Lower shell of a valve drive's mains module: IP54, no earth, 10,000 a year. Datum: output axis, x forward, z up from the valve flange.

It stands on the gearbox at z 55, flat ahead of x -116, on a 1.5 mm foam ring 3 mm wide. The cover meets it at z 75, over x -141 to -46.5 and y ±33; its 1 mm tongue dips 1.2 mm onto a 2 mm sponge cord. Cover screws rise at (-110, ±26) and (-54, ±26). A 24.4 mm motor stands on the gearbox at (-63.9, 9.2), and a 5 mm pin slides at (-94.3, 18.8). The circuit board lies at z 75, with 2.4 mm locating holes at (-133, -6) and (-64.5, -17). The motor's 3.2 mm lead must stay 6 mm from the pin. A soft cable cap, 26 mm wide, enters the rear wall at y 14.5; its grooved foot starts at z 67. Cable pull: 100 N.

Mains without an earth calls for an insulating shell, so it is injection moulded in flame-retardant PC-ABS, as an open tray whose walls have 1° of draft.

The floor is 2 mm thick, but the walls are 3.4 mm. Their rim holds a groove for the cord, 1.6 mm wide, with 0.9 mm left on each side. It is 2.6 mm deep, so the tongue squeezes the cord from 2 to 1.4 mm. Below, a 1 mm rebate squeezes the foam by a third.

Ribs round the four screws carry the board at z 75. Two posts with 2 mm pegs hold it in place while it is wired. A sprung fork on the floor, with a 2.5 mm throat, snaps over the motor's lead and keeps it off the pin.

The rear wall has a 25.4 mm notch that grips the cap. Its sill stands 2 mm into the cap's groove. If the sill took the whole pull, it would see 100 / (25.4 x 2) = 2 MPa.

The model, in CadQuery:

```python
"""Module base."""

import cadquery as cq
from math import cos, radians, sin


def polar(r, angle, about=(0, 0)):
    return about[0] + r * cos(radians(angle)), about[1] + r * sin(radians(angle))


def paired(*points):
    """The points and their mirror images across the x axis."""
    return [*points, *((x, -y, *r) for x, y, *r in reversed(points))]


DECK_Z = 55
PINION = 12
STAGES = [(1.5, 66, 0.1), (1, 60, 0.12), (0.7, 68, 0.15), (0.6, 66, 0.18), (0.6, 54, 0.2), (0.5, 56, 0.2)]
BEARINGS = [195, 200, 118, 67, 10, -50]  # the way from each wheel to its pinion
AXES = [(0, 0)]
for (module, count, _), way in zip(STAGES, BEARINGS):
    AXES.append(polar(module * (count + PINION) / 2, way, AXES[-1]))
RELEASE, MOTOR = AXES[4], AXES[6]
MOTOR_D = 24.4
MOD_X = (-141, -46.5)
MOD_Y = 33
MOD_R = 3
SEAM_Z = 75
STEP_X = -119
STEP_H = 2
BASE_WALL = 3.4
RIM_GROOVE = (1.6, 2.6)
CORD_Z = SEAM_Z - RIM_GROOVE[1]
MOD_SCREWS, MOD_HOLE = paired((-110, 26), (-54, 26)), 3.4
PANEL_Y = (-28, -3)
PANEL_Z = (68, 79)
NIB_Y = -11
CAP_X = (-149.5, -124.5)
CAP_Y = 14.5
CAP_W = 26
CAP_Z = (67, 98)
CAP_GRIP, SILL_Z = CAP_W / 2 - 0.3, CAP_Z[0] + 2  # base and cover squeeze the soft cap, whose foot straddles the sill
SOCKET_D = 5
FOAM_ROOM = 1
GASKET_X = -116
GASKET_W = 3
BOARD_T = 1.6
BOARD_TOP = SEAM_Z + BOARD_T
BOARD_PEGS, BOARD_PEG_D, BOARD_POST_D = [(-133, -6), (-64.5, -17)], 2, 3.8  # hold the board in place while it is wired
FORK, FORK_Z, FORK_T, FORK_W, FORK_SEAT, FORK_BARB = (-84, 18), 65, 1.5, 6.5, 3, 0.25  # the motor's lead snaps into a fork of the base


def rectangle(xs, ys, radius=0, grow=0):
    """A rectangle between two xs and two ys, with its corners rounded, then grown all round."""
    middle = (sum(xs) / 2, sum(ys) / 2)
    size = (abs(xs[1] - xs[0]) + 2 * grow, abs(ys[1] - ys[0]) + 2 * grow)
    s = cq.Sketch().push([middle]).rect(*size).reset()
    if radius:
        s = s.vertices().fillet(radius + grow).reset()
    return s


def circles(places, d):
    return cq.Sketch().push(places).circle(d / 2).reset()


def prism(sketch, z0, z1, draft=0):
    """Extrudes a sketch from z0 to z1, up or down, narrowing by the draft."""
    return cq.Workplane("XY", origin=(0, 0, z0)).placeSketch(sketch).extrude(z1 - z0, taper=draft)


def module_outline(grow=0):
    return rectangle(MOD_X, (-MOD_Y, MOD_Y), MOD_R, grow)


def rim_band(width, z0, z1, draft):
    """A band along the middle of the base's wall."""
    outer = prism(module_outline((width - BASE_WALL) / 2), z0, z1, draft)
    return outer.cut(prism(module_outline(-(width + BASE_WALL) / 2), z0, z1, -draft))


def lead_fork():
    """Two prongs with a lead-in, and barbs over a round seat. The slit below lets them spring."""
    throat, top, floor = FORK_SEAT / 2 - FORK_BARB, FORK_Z + 3.5, DECK_Z + 2
    side = [(throat - 0.2, floor + 1), (throat, FORK_Z), (throat, top - 1.5), (throat + 0.8, top)]
    slit = (
        cq.Workplane("XZ", origin=(0, FORK_T, 0))
        .polyline(side + [(-x, z) for x, z in reversed(side)])
        .close()
        .extrude(2 * FORK_T)
        .edges("|Y")
        .edges("<Z")
        .fillet(0.8)
    )
    seat = cq.Workplane("XZ", origin=(0, FORK_T, FORK_Z)).circle(FORK_SEAT / 2).extrude(2 * FORK_T)
    prongs = prism(rectangle((-FORK_W / 2, FORK_W / 2), (-FORK_T / 2, FORK_T / 2)), floor, top, 0.7)
    return prongs.cut(slit).cut(seat).translate((*FORK, 0))


room = prism(
    rectangle((MOD_X[0] + BASE_WALL, MOD_X[1] - BASE_WALL), (BASE_WALL - MOD_Y, MOD_Y - BASE_WALL), 1),
    SEAM_Z, DECK_Z + 2, 1,
)
room = room.cut(prism(rectangle((MOD_X[0] - 5, STEP_X + 2), (-40, 40)), DECK_Z, DECK_Z + STEP_H + 2, 3))
for x, y in MOD_SCREWS:  # ribs round the screws carry the board
    xs, ys = (x - 2, x + 2 if x < RELEASE[0] else 0), (y * 0.92, y * 2)
    rib = prism(rectangle(xs, ys, 1.9, 1.5), DECK_Z, SEAM_Z, 0.7)
    room = room.cut(rib.cut(prism(rectangle(xs, ys, 1.9), DECK_Z, SEAM_Z, -0.7)))

base = prism(module_outline(), SEAM_Z, DECK_Z, 1)
base = base.union(prism(rectangle((MOD_X[0] - 0.5, MOD_X[0] + 1.5), PANEL_Y), SEAM_Z, PANEL_Z[0], 1))
nib = (
    cq.Workplane("XZ", origin=(0, NIB_Y + 1.5, 0))
    .polyline([(MOD_X[0] + 1, SEAM_Z), (MOD_X[0] - 2, SEAM_Z), (MOD_X[0] - 1.9, SEAM_Z - 4), (MOD_X[0] + 1, PANEL_Z[0])])
    .close()
    .extrude(3)
)
base = base.union(nib)  # the nib runs up to the seam
base = base.cut(prism(rectangle((MOD_X[0] - 5, STEP_X), (-40, 40)), DECK_Z, DECK_Z + STEP_H, 3))
base = base.cut(room)
base = base.union(lead_fork())
base = base.union(prism(circles(BOARD_PEGS, BOARD_POST_D), DECK_Z + 2, SEAM_Z, 0.7))
base = base.union(prism(circles(BOARD_PEGS, BOARD_PEG_D), SEAM_Z, BOARD_TOP + 1.5, 5))
base = base.cut(rim_band(RIM_GROOVE[0], SEAM_Z, CORD_Z, 1))
for places, d in ((MOD_SCREWS, MOD_HOLE), ([MOTOR], MOTOR_D + 1), ([RELEASE], SOCKET_D + 1)):
    base = base.cut(prism(circles(places, d), DECK_Z, DECK_Z + 2))

gasket_inside = rectangle((GASKET_X, MOD_X[1] - 0.35), (0.35 - MOD_Y, MOD_Y - 0.35), 4, -GASKET_W - 0.1)
foam_room = prism(rectangle((GASKET_X - 0.2, 0), (-40, 40)), DECK_Z, DECK_Z + FOAM_ROOM)
base = base.cut(foam_room.cut(prism(gasket_inside, DECK_Z, DECK_Z + FOAM_ROOM)))

cap_notch = rectangle((MOD_X[0] - 5, CAP_X[1] - 0.2), (CAP_Y - CAP_GRIP, CAP_Y + CAP_GRIP))
base = base.cut(prism(cap_notch, SEAM_Z, SILL_Z, 1))

result = base
```
